- A foot that bolts the right front corner of an air cylinder, seen from the front, to a base plate.
- It must be fixed for good to the side of a mild steel block, 95.25 mm high and 44.45 mm long. Sole and block bottom are flush.
- Datum: the block's front lower edge on that side. The bolt, a 1/2 in socket cap screw with a 19.05 mm head, stands 12.7 mm behind it and 12.7 mm out from the block.
- Nothing may reach ahead of the block's front face.
- Load at 17.2 bar: about 2.3 kN along the cylinder and 1.4 kN up or down at the bolt, reversing with every stroke.
- The sole must end up flat with three other feet once all are fixed.
- Yearly need: 1,000.

The block is mild steel, so the lug is welded on and made of plain S235 flat bar. A 45 × 20 mm bar is sawn into slices 25.4 mm wide, so the stock width becomes the lug's length and covers the block's 44.45 mm.

- Finished thickness is 19.05 mm. The last 0.95 mm comes off the sole after welding, with the hole drilled in the same set-up, so distortion is cut away.
- A 5 mm bevel along the sole's inner edge takes a weld that can be machined flush; a fillet there would stand on the base plate. In the 20 mm bar the bevel is cut 5.95 mm deep, so that 5 mm is left once the sole is milled.
- The hole is 14.25 mm for a 12.7 mm bolt. Its 21 mm spot face, 0.8 mm deep, gives the screw's head a flat seat. It is cut from above after welding: it comes within 2.2 mm of the block, so it cuts into the top weld, a 6 mm fillet.
- Bending in the plain bar is 1,400 × 12.7 / (45 × 19.05² / 6) = 6.5 MPa.

CAD program (CadQuery, mm):

```python
"""Right lug, as finished after welding. The sole is z = 0 and the welded side y = 0, with Y out from the block.
X points to the front, with its origin at the middle of the lug: the block's front face is at X = 22.5.
hand is the sign of X at the end with the hole."""

import cadquery as cq

IN = 25.4
LUG_L = 45  # the width of the stock bar nearest 1 3/4 in
LUG_W, LUG_T = 1 * IN, 0.75 * IN
LUG_HOLE = 14.25  # for 1/2 in bolts
LUG_HOLE_IN = 0.5 * IN  # from the lug's end and from its outer side
LUG_SPOT_D, LUG_SPOT_DEPTH = 21, 0.8
LUG_BEVEL = 5  # weld groove in the sole


def lug_hole(hand):
    return hand * (LUG_L / 2 - LUG_HOLE_IN), LUG_W - LUG_HOLE_IN, LUG_T


hand = 1
spot_depth = LUG_SPOT_DEPTH

result = (
    cq.Workplane("XY")
    .box(LUG_L, LUG_W, LUG_T, centered=(True, False, False))
    .edges("|X and <Y and <Z")
    .chamfer(LUG_BEVEL)
    .faces(">Z")
    .workplane(origin=lug_hole(hand))
    .cboreHole(LUG_HOLE, LUG_SPOT_D, spot_depth)
)
```
